- First gear of a toy's track drive, on the shaft of a small brushed motor.
- Datum: the motor's front face. The shaft is 2 mm in diameter, knurled, and ends at 10 mm. A bulkhead fills the space up to 2.0 mm.
- It drives a nylon gear of 34 teeth, module 0.5, 20 degrees, profile shift -0.3, which lies from 3.1 to 6.1 mm. The centre distance is 11.0 mm and the ratio 3.4:1.
- Torque up to 6.7 mN m at the driver's current limit; speed up to about 13,700 rpm, both ways.
- Greased, in a closed case.
- 100,000 a year.

A ratio of 3.4 against 34 teeth gives 10 teeth. So few teeth have thin roots, so the profile is shifted out by 0.3 module, which matches the mating gear and keeps the 11.0 mm centres.

Acetal runs well against nylon and moulds to size. The tooth force is 6.7 mN m / 2.5 mm = 2.7 N. Over the 3 mm face that bends the root with about 2.7 / (3 x 0.5 x 0.3) = 6 MPa, so metal is not needed.

The pinion is 4.4 mm long and overlaps its mate by 0.8 and 0.6 mm, which forgives an uneven press depth. It clears the bulkhead by 0.3 mm. The bore is 1.96 mm, a press fit on the knurl, and goes right through, so the shaft's end does not limit the pressing. About 1 mm of wall remains under the teeth.

The model, in CadQuery:

```python
"""Motor pinion. Z runs along the shaft, away from the motor, whose front face lies at z = 36.1."""

import math
import cadquery as cq

STAGES = [(0.5, 10, 34), (0.5, 10, 37), (0.6, 10, 38)]
SHIFT, ADDENDUM, BACKLASH = 0.3, 0.9, 0.12
PRESS_BORE = 1.96
BOX_X = (38, 54.6)
GEAR_X = [(39.2, 42.2), (42.8, 46.8), (47.4, 53.2)]  # the wheel of each stage


def polar(centre, radius, angle):
    return centre[0] + radius * math.cos(math.radians(angle)), centre[1] + radius * math.sin(math.radians(angle))


def involute(plane, module, count, shift):
    """The outline of a 20 degree spur gear on the given workplane, with a tooth on +X."""
    pressure, pitch_r = math.radians(20), module * count / 2
    base, tip, root = pitch_r * math.cos(pressure), pitch_r + module * (ADDENDUM + shift), pitch_r - module * (1.25 - shift)
    thickness = module * (math.pi / 2 + 2 * shift * math.tan(pressure)) - BACKLASH / 2

    def flank(r, side, k):
        roll = math.acos(min(base / r, 1))
        half = thickness / (2 * pitch_r) + math.tan(pressure) - pressure - math.tan(roll) + roll
        return polar((0, 0), r, 360 * k / count + side * math.degrees(half))

    middle = 0.55 * root + 0.45 * tip
    outline = plane.moveTo(*flank(root, -1, 0))
    for k in range(count):
        if k > 0:
            outline = outline.lineTo(*flank(root, -1, k))
        outline = (
            outline.threePointArc(flank(middle, -1, k), flank(tip, -1, k))
            .lineTo(*flank(tip, 1, k))
            .threePointArc(flank(middle, 1, k), flank(root, 1, k))
        )
    return outline.close()


def pinion(stage, z0, z1):
    return involute(cq.Workplane("XY", origin=(0, 0, z0)), stage[0], stage[1], SHIFT).extrude(z1 - z0)


result = (
    pinion(STAGES[0], BOX_X[0] + 0.4, GEAR_X[0][1] + 0.6)
    .faces(">Z")
    .workplane(origin=(0, 0, 0))
    .hole(PRESS_BORE)
)
```
